The user cuts this jaw to the shape of his work and bolts it to a sliding master jaw; three of them grip the part. The master jaw offers a face 35 wide with 1.5 mm x 60° teeth across it. A T-nut tongue, 13.96 wide, stands 4.4 above the seat. Two M12 x 30 cap screws, 25 apart, with heads 18 x 12, go into the T-nut, which is 20.5 high.

At the innermost setting, jaws open, the outer screw is 79.75 from the chuck axis and the body's rim is at 105. The jaws then close by 3.7, and all three must still clear each other. There is room for 50 ahead of the seat.

Each jaw takes 28.7 kN radially and spins at 3,500 rpm, so weight counts. Coolant and chips are everywhere. Make 9,000 a year, cheaply, since they wear out.

Because the user has to bore it, the jaw stays soft: C45, milled from sawn bar in two set-ups. It is 95 long, 35 wide like its seat, and 37 high.

The screw heads sit 22 deep, so their tops lie 10 below the front and the user can bore that far across them. Below each head, 15 remains down to the seat, or 10 above the groove. The groove is 14 wide and 5 deep, and clears the 4.4 tongue.

The nose is 16 wide with flanks that follow the 120° division. At the innermost setting, fully closed, neighbouring jaws stay about 0.75 apart.

The teeth run straight across the whole width, so one pass of a form cutter makes each gap, and their crests are flattened. The heel ends 24 beyond the outer screw, 103.75 from the axis, which leaves its corners about level with the rim at the innermost setting.

The model, in build123d:

```python
"""Top jaw.

x = 0 is the heel, 103.75 from the chuck axis at the innermost setting with the jaws open, and the nose points to -x.
z = 0 is the seat, and z rises to the front.
"""

from math import radians, tan
from build123d import *

EDGE = 0.5
M12_CLEAR = 13
TOOTH_PITCH, TOOTH_ANGLE, CREST = 1.5, 60, 0.4
ROOT = TOOTH_PITCH / 4 / tan(radians(TOOTH_ANGLE / 2))
FLANK = (ROOT + CREST) * tan(radians(TOOTH_ANGLE / 2))
TOOTH_GAP = [(0, -ROOT), (FLANK, CREST), (-FLANK, CREST)]
SLOT_W = 14
BOLT_PITCH = 25
TOP_L, TOP_W, TOP_H = 95, 35, 37
NOSE_W, NOSE_ANGLE = 16, 30
TOP_GROOVE, TOP_CBORE, TOP_SINK, HEEL_TO_BOLT = 5, 19, 22, 24
TOP_BOLTS = (-HEEL_TO_BOLT, -HEEL_TO_BOLT - BOLT_PITCH)
UP = (Align.CENTER, Align.CENTER, Align.MIN)


def tooth_gaps(end, length):
    return [end - i * TOOTH_PITCH for i in range(int(length / TOOTH_PITCH) + 1)]


def top_jaw_plan():
    shoulder = (TOP_W - NOSE_W) / 2 * tan(radians(NOSE_ANGLE)) - TOP_L
    with BuildSketch(mode=Mode.PRIVATE) as plan:
        Polygon((0, -TOP_W / 2), (0, TOP_W / 2), (shoulder, TOP_W / 2), (-TOP_L, NOSE_W / 2),
                (-TOP_L, -NOSE_W / 2), (shoulder, -TOP_W / 2), align=None)
        chamfer(plan.vertices().group_by(Axis.X)[-1], EDGE)
    return plan.sketch


with BuildPart() as jaw:
    extrude(top_jaw_plan(), amount=TOP_H)
    chamfer(jaw.edges().group_by(Axis.Z)[-1], EDGE)
    Box(2 * TOP_L, SLOT_W, TOP_GROOVE, align=UP, mode=Mode.SUBTRACT)
    with Locations([(x, 0, TOP_H) for x in TOP_BOLTS]):
        CounterSinkHole(TOP_CBORE / 2, TOP_CBORE / 2 + EDGE, TOP_SINK, 90)
        Hole(M12_CLEAR / 2)
    with BuildSketch(Plane.XZ):  # serration
        with Locations([(x, CREST) for x in tooth_gaps(0, TOP_L)]):
            Polygon(*TOOTH_GAP, align=None, rotation=180)
    extrude(amount=TOP_W, both=True, mode=Mode.SUBTRACT)

result = jaw.part
```
